A ball screw lifts the torch carriage of a plasma cutter along two rails. This part joins the screw's nut to the carriage plate. The datum is the screw's axis at the nut's lower end.

- Nut: body 22 mm across and 27 mm long, with an 8 mm flange on top, 42 mm across the machine and 30 mm front to back. Six holes for M4 x 16 screws lie on a 32 mm circle: two on the flange's long axis and four at 45 degrees to it.
- Carriage plate: 6 mm thick, its back face 20 mm in front of the axis. Two M5 x 16 countersunk screws come through it, 16 mm to each side and 7 mm up.
- The rails guide the carriage, so the nut must be able to settle in line with them before it is tightened.
- Thrust: 3,000 N up or down if the carriage jams.
- The frame's face is 28 mm behind the axis, and rail blocks stand 41 mm to each side.

The nut needs a seat square to the screw, and the carriage a face parallel to it. A block milled from aluminium 6061-T6 gives both, and its coarse threads are deep enough for M4 and M5.

The block is 36 x 44 mm and 27 mm high, as tall as the nut's body, so the flange rests on top. The bore is 22.6 mm. Its 0.3 mm all round lets the nut find its line between the rails before the flange screws are tightened.

Six M4 threads, 10 mm deep, follow the flange. Two M5 threads, 12 mm deep, enter the front face below them, and the drilled holes stay 4.5 mm apart in height.

A jam of 3,000 N acts 20 mm behind the carriage, a moment of 60 N m. With the M5 screws 7 mm from the lower edge, each pulls 4,300 N at worst, about half of what an M5 countersunk screw of grade 8.8 bears. Behind the axis the block needs only 16 mm, which leaves 12 mm to the frame.

The part in CadQuery (millimetres):

```python
"""Nut block."""

from math import cos, radians, sin
import cadquery as cq


def polar(radius, angle):
    return (radius * cos(radians(angle)), radius * sin(radians(angle)))


TAP_DRILL = {3: 2.5, 4: 3.3, 5: 4.2, 6: 5.0, 8: 6.8}
RUN_OUT = 3  # a blind hole is drilled so much deeper than its thread
LEAD_IN = 0.5
PLATE = 6
FRAME_X = 148
BLOCK_HIGH = 28
RISER = 20
CARRIAGE_X = FRAME_X + BLOCK_HIGH + RISER
LIFT_DOWN = 44
BK_CENTRE = 22
SCREW_X = FRAME_X + PLATE + BK_CENTRE
NUT_D, NUT_LENGTH, NUT_FLANGE = 22, 35, 8
NUT_HOLES = [polar(16, a) for a in (45, 90, 135, 225, 270, 315)]  # DIN 69051 form B
SCREW_FOOT = 283
NUT_Z = SCREW_FOOT + LIFT_DOWN
NUT_BLOCK_HIGH, NUT_BLOCK_WIDTH, NUT_BLOCK_BACK, NUT_BLOCK_BORE = NUT_LENGTH - NUT_FLANGE, 44, 16, NUT_D + 0.6  # the nut is set to the rails within its bore
NUT_BLOCK_HOLES = [(y, NUT_Z + 7) for y in (-16, 16)]
SHORT_THREAD = 10


def blind_thread(body, face, places, size, depth):
    return (
        body.copyWorkplane(face)
        .pushPoints(places)
        .hole(size, depth)
        .pushPoints(places)
        .hole(TAP_DRILL[size], depth + RUN_OUT)
    )


NUT_BLOCK_FRONT = CARRIAGE_X - SCREW_X

top = cq.Workplane("XY", origin=(0, 0, NUT_BLOCK_HIGH))
front = cq.Workplane("YZ", origin=(NUT_BLOCK_FRONT, 0, 0))

part = (
    cq.Workplane("XY", origin=(-NUT_BLOCK_BACK, 0, 0))
    .box(NUT_BLOCK_BACK + NUT_BLOCK_FRONT, NUT_BLOCK_WIDTH, NUT_BLOCK_HIGH, centered=(False, True, False))
    .copyWorkplane(top)
    .pushPoints([(0, 0)])
    .cskHole(NUT_BLOCK_BORE, NUT_BLOCK_BORE + 2 * LEAD_IN, 90)
)
part = blind_thread(part, top, NUT_HOLES, 4, SHORT_THREAD)
part = blind_thread(part, front, [(y, z - NUT_Z) for y, z in NUT_BLOCK_HOLES], 5, SHORT_THREAD + 2)

result = part
```
